In a drone's equipment bay, eight bare M5 cable lugs carry up to 250 A a side at 44.4 V, and a dropped spanner across them would start a fire. They sit on an insulating holder, 176 mm wide and 69 mm long. From the middle of its top face, the two rows lie 22.5 mm ahead and behind, reach up to 83 mm either side with the bars under them, and rise 16 mm. Two lugs at each end point outward, and their bare barrels end 48.5 mm from the middle, 14 mm past the holder. Cables of 7 to 8 mm leave forward and aft. The holder has pilot holes for 2.9 mm tapping screws 81 mm either side of the middle. Design the guard that covers them, for 60 aircraft a year; it comes off for service from above.

The danger comes from above, where people work, and the cables need the front and back. That makes the guard a bridge: a roof and two side walls, 1.5 mm thick, open at both ends. It is as wide as the holder, 176 mm, and has 22 mm of headroom, which leaves 6 mm over the lugs.

It is longer than the holder. At the holder's 69 mm it would end 34.5 mm from the middle, and four bare barrels would stick out by 14 mm, two at each end, where a dropped tool could still strike them. So the roof and side walls are 105 mm long and reach 52.5 mm each way, which covers the barrels with 4 mm to spare.

It must insulate and bear a knock, and nylon does both. Printing from powder suits 60 a year and makes the screw pillars in the same piece.

The two pillars stand at the side walls, clear of both rows. Each has a 7 mm well from the roof down to a 2.5 mm floor, so a short 9.5 mm screw holds the guard and a screwdriver reaches it straight from above. The screw heads sit deep in nylon, away from the lugs.

The part in build123d (millimetres):

```python
"""Bus bar guard. Keeps tools off the bare lugs; the cables leave fore and aft.

The middle of the holder's top face lies at (0, 430.5, 0); y points forward and z up.
"""

from build123d import *

SIDES = (1, -1)  # right, left
SHELL = 1.5
CLEAR = {2.9: 3.2, 3: 3.4, 4: 4.5, 5: 5.5, 6: 6.6}  # ISO 273 clearance holes
BAR_Y = (408, 453)
HOLDER, GUARD_H, GUARD_SCREW_X, GUARD_FLOOR = (176, 69, 10), 22, 81, 2.5
GUARD_L = 105  # past the holder at both ends, over the barrels that point outward
LOW = (Align.CENTER, Align.CENTER, Align.MIN)
GUARD_SCREWS = [(s * GUARD_SCREW_X, sum(BAR_Y) / 2) for s in SIDES]

with BuildPart() as guard:
    with Locations((0, sum(BAR_Y) / 2)):
        Box(HOLDER[0], GUARD_L, GUARD_H + SHELL, align=LOW)
        Box(HOLDER[0] - 2 * SHELL, GUARD_L, GUARD_H, align=LOW, mode=Mode.SUBTRACT)
    with Locations(*GUARD_SCREWS):
        Box(HOLDER[0] - 2 * GUARD_SCREW_X, 10, GUARD_H, align=LOW)
        Hole(CLEAR[2.9] / 2)
        with Locations((0, 0, GUARD_FLOOR)):
            Cylinder(3.5, GUARD_H, align=LOW, mode=Mode.SUBTRACT)

result = guard.part
```
